A plastic handle must spin freely on the end of a crank arm, and this pin carries it. The arm has an M8 thread right through its 9 mm thickness, with a washer 1.6 mm thick on top. From the washer up, the handle's bore widens from 10.2 to 11.3 mm over 59.6 mm and ends at a ledge; above it is a well 13.4 mm across and 10.4 mm deep, open at the top. Cranking takes roughly 10 N, but a hand may lean on the middle of the handle, 35 mm above the washer, with 100 N. The pin is fitted from the open end with a screwdriver. Workshop air, oily hands; 5,000 are needed each year.

A shoulder screw does the whole job: it clamps on the washer and leaves the handle loose. The plain shank is 10 mm across and 60 mm long, 0.4 mm more than the handle's bearing length, so tightening can't pinch the handle.

The head is 13 mm across to cover the 11.3 mm end of the bore, and 4 mm high, so it sits below the rim of the well. Its slot is 1.6 mm wide and 2 mm deep.

The M8 end is 10.6 mm long, so it finishes flush with the back of the arm. A groove 6.3 mm in diameter lets the thread run out under the shoulder. If that groove alone took the leaning hand, the stress would be 100 × 37.5 / 24.5 = 153 MPa, which the steel stands. All of it but the slot, which is milled, is turning from bar, so free-cutting steel suits; it is blackened afterwards.

The part in OpenSCAD (millimetres):

```openscad
// Handle pin.

$fn = 96;

EDGE = 0.5;
LEAD_IN = 1;
RELIEF = [6.3, 2.5];  // diameter, width
WASHER_T = 1.6;
CRANK_T = 9;
HANDLE_PIN_D = 10;
HANDLE_PIN_L = 60;
HANDLE_PIN_THREAD = 8;
HANDLE_PIN_HEAD = [13, 4];  // diameter, height
HANDLE_PIN_SLOT = [1.6, 2];  // width, depth
HANDLE_PIN_TIP = CRANK_T + WASHER_T;

eps = 0.01;

head = HANDLE_PIN_HEAD[0];
width = HANDLE_PIN_SLOT[0];
depth = HANDLE_PIN_SLOT[1];
top = HANDLE_PIN_L + HANDLE_PIN_HEAD[1];

// Thread, shank and head as (radius, z), turned about z.
module axle() {
    rotate_extrude()
        polygon([
            [0, -HANDLE_PIN_TIP],
            [HANDLE_PIN_THREAD / 2 - LEAD_IN, -HANDLE_PIN_TIP],
            [HANDLE_PIN_THREAD / 2, -HANDLE_PIN_TIP + LEAD_IN],
            // The groove in which the thread runs out under the shoulder.
            [HANDLE_PIN_THREAD / 2, -RELIEF[1]],
            [RELIEF[0] / 2, -RELIEF[1]],
            [RELIEF[0] / 2, 0],
            [HANDLE_PIN_D / 2, 0],
            [HANDLE_PIN_D / 2, HANDLE_PIN_L],
            [head / 2, HANDLE_PIN_L],
            [head / 2, top - EDGE],
            [head / 2 - EDGE, top],
            [0, top]
        ]);
}

// Screwdriver slot across the head.
module slot() {
    translate([-head / 2 - eps, -width / 2, top - depth])
        cube([head + 2 * eps, width, depth + eps]);
}

difference() {
    axle();
    slot();
}
```
